A small motor turns a lead screw beside it, and this gear on the screw's end takes the drive from a 20-tooth pinion of module 0.5, 2 mm wide, whose axis is 10.5 mm away. The screw's 3 mm journal steps down to 2.62 mm for the last 2.3 mm, and the step lies level with the top of a ball bearing whose inner ring is 4.1 mm across and whose outer ring stands still; a cover's roof is 2.6 mm above that level. Torque at the pinion reaches 33 N mm, the screw turns at up to about 1,100 rpm, grease is sparse, and 800 gears are needed each year.

The centre distance fixes the teeth: 2 × 10.5 / 0.5 − 20 = 22, with a tip diameter of 12 mm. The pinion's tooth force is 33 / 5 = 6.6 N, about 20 MPa in bending on a 2 mm face, so brass is strong enough. It also cuts cleanly at this module and runs with little grease.

The gear must not rub on the bearing's fixed outer ring. A hub 4 mm across and 0.3 mm high reaches down to the inner ring only and keeps the teeth clear. Hub and teeth together are 2.3 mm high, which uses the whole seat and leaves 0.3 mm under the cover.

The 2.6 mm bore is pressed onto the 2.62 mm seat up to the step. The step, not the bearing, stops it, so pressing puts no load on the balls. A key would leave too little metal in so thin a shaft.

Hub, outside and bore are turned in one chucking. The teeth are then hobbed on the bore, so they run true to the screw.

The model, in FreeCAD:

```python
"""Screw gear."""

import math
import FreeCAD as App
import Part
from FreeCAD import Vector

MODULE = 0.5
SCREW_TEETH = 22
GEAR_W = 2
BACKLASH = 0.05
GEAR_HUB = 0.3
GEAR_SEAT = 2.6  # the screw gear is pressed up to the journal's shoulder
SHOULDER_D = 3.8


def polar(r, degrees, z=0):
    return Vector(r * math.cos(math.radians(degrees)), r * math.sin(math.radians(degrees)), z)


def gear_outline(teeth):
    """Involute teeth, 20 degrees, with a tooth on +x."""
    pitch = MODULE * teeth / 2
    base, root, tip = pitch * math.cos(math.radians(20)), pitch - 1.25 * MODULE, pitch + MODULE

    def half(r):
        roll = math.acos(min(base / r, 1))
        return math.degrees((math.pi * MODULE / 2 - BACKLASH) / (2 * pitch) + math.tan(math.radians(20)) - math.radians(20) - math.tan(roll) + roll)

    edges = []
    for a in (360 * k / teeth for k in range(teeth)):
        edges += [
            Part.LineSegment(polar(root, a - half(base)), polar(base, a - half(base))).toShape(),
            Part.Arc(*(polar(r, a - half(r)) for r in (base, pitch, tip))).toShape(),
            Part.LineSegment(polar(tip, a - half(tip)), polar(tip, a + half(tip))).toShape(),
            Part.Arc(*(polar(r, a + half(r)) for r in (tip, pitch, base))).toShape(),
            Part.LineSegment(polar(base, a + half(base)), polar(root, a + half(base))).toShape(),
            Part.LineSegment(polar(root, a + half(base)), polar(root, a + 360 / teeth - half(base))).toShape(),
        ]
    return Part.Face(Part.Wire(edges))


gear = gear_outline(SCREW_TEETH).extrude(Vector(0, 0, GEAR_W))
hub = Part.makeCylinder(SHOULDER_D / 2 + 0.1, GEAR_HUB, Vector(0, 0, -GEAR_HUB))  # down to the bearing's inner ring
bore = Part.makeCylinder(GEAR_SEAT / 2, GEAR_W + GEAR_HUB + 2, Vector(0, 0, -GEAR_HUB - 1))

result = gear.fuse(hub).cut(bore).removeSplitter()
Part.show(result)
```
